This part closes the rear of a robot's connector box and carries both cabinet sockets. Fitters pull on the plugs, and the part comes off with everything wired.

Datum: the box's middle plane and the floor, seen from inside, in mm (across, up). The box face is 243 wide, from 14.5 to 175.5 up, with M5 threads at (±112, 24) and (±112, 166).

- Power socket, centre (-78, 89): opening 35 x 108, M4 screws on 32 x 130.
- Encoder socket, centre (-20, 68): opening 35 x 60, M4 screws on 32 x 83.
- A circuit board, 92 x 110, centre (58, 95), must pass through from outside on its own cover. That cover has M4 screws at ±30 across and ±63.5 up from the same centre.
- An M4 earth screw goes at (-25, 150), with bare metal under its lug.

Loose nuts behind the sockets aren't allowed. Yearly need: 300.

With no loose nuts allowed, the sheet itself has to hold the threads, and that sets its thickness. I use 4 mm S235 steel, bought pickled, because cold-rolled DC01 normally ends at 3 mm. An M4 thread then has one diameter of engagement, nearly six turns. A 2 mm sheet would give under three turns and need rivet nuts.

The outline is 243 x 161 mm, flush with the box's edge all round. Laser cutting makes the three windows and all the holes in one setting; thirteen are then tapped M4 and four stay clear for M5.

The board's window is 96 x 114, which gives the board 2 mm on each side. The webs between the windows are 23 mm and 12.5 mm wide, so plug forces pass round them into the corner screws. The blank is tumbled so that no edge cuts a lead, then powder-coated with the threads and the earth point masked.

CAD program (CadQuery, mm):

```python
"""Connector panel."""

import cadquery as cq


def grid(us, vs):
    return [(u, v) for u in us for v in vs]


CLEAR = {3: 3.4, 4: 4.5, 5: 5.5, 6: 6.6, 8: 9, 10: 11, 12: 13.5, 16: 18}
BOX_Y = 123
BOX_Z = (13, 177)
PANEL_T = 4
PANEL_SPOTS = grid((-112, 112), (24, 166))
POWER_SOCKET = {"at": (-78, 89), "screws": 130, "window": 108}  # size 24B: cut-out 35 x 108, screws on 32 x 130
ENCODER_SOCKET = {"at": (-20, 68), "screws": 83, "window": 60}  # size 10B, which the motor cable's hood doesn't fit: cut-out 35 x 60, screws on 32 x 83
BOARD = (92, 110)
BOARD_AT = (58, 95)
BOARD_COVER_SPOTS = grid((-30, 30), (-63.5, 63.5))
PANEL_EARTH = (-25, 150)


def plate(at, width, height, r):
    """A plate centred on at, as thick as the panel, its corners rounded by r."""
    return (
        cq.Workplane("XY")
        .center(*at)
        .rect(width, height)
        .extrude(PANEL_T)
        .edges("|Z")
        .fillet(r)
    )


def connector_spots(c):
    return grid((-16, 16), (-c["screws"] / 2, c["screws"] / 2))


SOCKETS = (POWER_SOCKET, ENCODER_SOCKET)
CONNECTOR_THREADS = [(c["at"][0] + u, c["at"][1] + v) for c in SOCKETS for u, v in connector_spots(c)]
PANEL_THREADS = [*CONNECTOR_THREADS, *((BOARD_AT[0] + u, BOARD_AT[1] + v) for u, v in BOARD_COVER_SPOTS), PANEL_EARTH]

blank = plate((0, sum(BOX_Z) / 2), 2 * BOX_Y - 3, BOX_Z[1] - BOX_Z[0] - 3, 5)
for c in SOCKETS:
    blank = blank.cut(plate(c["at"], 35, c["window"], 2))
blank = blank.cut(plate(BOARD_AT, BOARD[0] + 4, BOARD[1] + 4, 4))

result = (
    blank.faces(">Z")
    .workplane(origin=(0, 0, 0))
    .pushPoints(PANEL_SPOTS)
    .hole(CLEAR[5])
    .pushPoints(PANEL_THREADS)
    .hole(4)
)
```
